The rotor of this little stepper motor weighs about 11 g and has 0.08 mm of end play. We want it pushed steadily toward the front with about 1.5 N, so that it doesn't rattle as it steps.

The spring goes round the shaft at the rear, between the end plate and a nylon washer. Heights are from the plate's inner face:
- shaft: 2.47 mm diameter
- bearing nose: 5.3 mm diameter, up to 1.2 mm
- washer: 6 mm outside, 2.7 mm bore, its lower face at 1.67 mm
- turning magnet: from 1.3 mm up, between 8.5 and 10.25 mm radius
- fixed poles: from 10.5 mm radius outward

It is dropped over the shaft's end at assembly. 300,000 a year.

There is less than half a millimetre between bearing and washer, too little for a coil spring. The room lies round the bearing's nose, so this is a flat ring with three arms that reach down to the plate. It is stamped and bent from 0.12 mm hard 301 strip.

The ring matches the washer, 6 mm by 2.7 mm, and sits 0.35 mm above the nose. Each arm is 2.4 mm wide, slopes down at 15 degrees and touches the plate at about 9.2 mm radius, under the magnet and short of the poles.

The arms are formed 10.5 degrees steeper than they sit, so fitting presses each one up by about 1.0 mm. With a flat ring, 6 degrees or 0.58 mm would do: a straight arm of 5.9 mm has a rate near 1 N/mm, and three would give 1.7 N. The knee's own give brings that to about 1.5 N. But the ring doesn't stay flat: it is as thin as the arms, and nothing holds its inner edge up. At 0.5 N an arm its rim tips by about 0.068 rad, which 6.2 mm further out is another 0.42 mm. Each arm then gives 1.0 mm for 0.5 N, so 10.5 degrees yields the 1.5 N; 6 degrees would yield only about 0.9 N in all, 0.6 N short.

Bending stress as fitted is near 550 MPa in arms and ring alike, well within hard spring strip. End play of 0.08 mm changes the force by about a twelfth.

CAD program (FreeCAD, mm):

```python
"""End-play spring, drawn as fitted. Three arms stand on the mounting plate and press the rotor against the front bush
with about 1.5 N. They are formed 10.5 degrees steeper than drawn, as the ring tips under load.
z = 0 is the ring's underside; the inner face of the mounting (end) plate lies at z = -1.55."""

import math
import FreeCAD as App
import Part
from FreeCAD import Vector

HALF_H = 6.7  # one stator half
BUSH_NOSE_H = 1.2
WASHER_D = 6.0
WASHER_BORE = 2.7
SPRING_T, SPRING_ARMS, SPRING_ARM_W, SPRING_KNEE_R, SPRING_BEND_R = 0.12, 3, 2.4, 3.3, 1.0  # end-play spring
SPRING_SLOPE = 15
SPRING_TRAVEL = 0.35
THRUST_Z = HALF_H - BUSH_NOSE_H  # the bushes' inner faces, from the middle
SPRING_Z = SPRING_TRAVEL - THRUST_Z


def spring_arm_length():
    """The straight part of an arm, from its knee down to the mounting plate."""
    slope = math.radians(SPRING_SLOPE)
    return (SPRING_Z + HALF_H - SPRING_BEND_R * (1 - math.cos(slope))) / math.sin(slope)


def knee_point(radius, angle):
    """A point on the knee, at an angle from the vertical, on the arm's near side."""
    a = math.radians(angle)
    return Vector(SPRING_KNEE_R + radius * math.sin(a), -SPRING_ARM_W / 2, -SPRING_BEND_R + radius * math.cos(a))


slope = math.radians(SPRING_SLOPE)
leg = Vector(math.cos(slope), 0, -math.sin(slope)) * spring_arm_length()
inner, outer = SPRING_BEND_R, SPRING_BEND_R + SPRING_T
root_bottom = Vector(WASHER_BORE, -SPRING_ARM_W / 2, 0)
root_top = Vector(WASHER_BORE, -SPRING_ARM_W / 2, SPRING_T)
top = [knee_point(outer, SPRING_SLOPE * f) for f in (0, 0.5, 1)]
bottom = [knee_point(inner, SPRING_SLOPE * f) for f in (1, 0.5, 0)]

profile = Part.Wire([
    Part.LineSegment(root_top, top[0]).toShape(),
    Part.Arc(*top).toShape(),
    Part.LineSegment(top[2], top[2] + leg).toShape(),
    Part.LineSegment(top[2] + leg, bottom[0] + leg).toShape(),
    Part.LineSegment(bottom[0] + leg, bottom[0]).toShape(),
    Part.Arc(*bottom).toShape(),
    Part.LineSegment(bottom[2], root_bottom).toShape(),
    Part.LineSegment(root_bottom, root_top).toShape(),
])
arm = Part.Face(profile).extrude(Vector(0, SPRING_ARM_W, 0))

spring = Part.makeCylinder(WASHER_D / 2, SPRING_T)
spring = spring.cut(Part.makeCylinder(WASHER_BORE / 2, SPRING_T))
arms = [arm.rotated(Vector(0, 0, 0), Vector(0, 0, 1), i * 360 / SPRING_ARMS) for i in range(SPRING_ARMS)]
spring = spring.multiFuse(arms).removeSplitter()

result = spring
Part.show(result)
```
